What it does: the soft upper tool of a hand rivet press. It presses finished caps without marking them and backs the edge of a hollow punch without blunting it.

- Held on a steel stem above it: M5 stud, 7.5 mm long, with a flat shoulder 9.3 mm across
- Datum: the shoulder face; the working face may lie up to 22 mm below it
- Load: up to 1.7 kN, central, from a punch or a cap
- The work is cloth or leather and spreads out sideways under the tool
- Changed by hand when worn
- Dry workshop, 3,000 a year

The face must give way before a cap or a cutting edge does, yet carry 1.7 kN. Acetal does both and holds a cut thread. At 18.5 mm it is too thick to mould solid without sinks and voids, so I turn it from rod, which also needs no mould.

The M5 hole is drilled 10 mm deep, leaving about 7.7 mm behind the working face at the drill's point. A punch on the axis tries to push that floor into the hole: 1.7 kN over a ring 4.2 mm across and 8.5 mm high is 15 MPa in shear. The stem's shoulder presses on the back with about 35 MPa, so jobs beyond this load need a steel tool.

The working face is flat over 26 mm and then rises 3 mm to the rim, which keeps the edge off the surrounding work. The disc is 58 mm across, with a conical back and rounded rim edges.

The model, in CadQuery:

```python
"""Disc."""

from math import radians, tan
import cadquery as cq

STUD_D = 5
STUD_PITCH = 0.8
DISC_D, DISC_H, DISC_TOP_D, DISC_CONE, DISC_EDGE_R = 58, 18.5, 16, 8, 1.5
DISC_FACE_D, DISC_CROWN = 26, 3  # flat working face, relieved toward the rim
DISC_TAP, DISC_DRILL = 8.7, 10  # a thick floor stays behind the working face


def drilled(d, depth):
    """A blind hole down from z = 0, with the drill's 140 degree point."""
    return (
        cq.Workplane("XZ")
        .polyline([(0, 0), (0, -depth - d / 2 * tan(radians(20))), (d / 2, -depth), (d / 2, 0)])
        .close()
        .revolve(360, (0, 0), (0, 1))
    )


disc = (
    cq.Workplane("XZ")
    .polyline([(0, 0), (0, -DISC_H), (DISC_FACE_D / 2, -DISC_H), (DISC_D / 2, DISC_CROWN - DISC_H),
               (DISC_D / 2, -DISC_CONE), (DISC_TOP_D / 2, 0)])
    .close()
    .revolve(360, (0, 0), (0, 1))
    .edges(cq.selectors.RadiusNthSelector(-1))
    .fillet(DISC_EDGE_R)
    .faces(">Z")
    .workplane(origin=(0, 0, 0))
    .hole(STUD_D, DISC_TAP)
    .cut(drilled(STUD_D - STUD_PITCH, DISC_DRILL))
)

result = disc
```
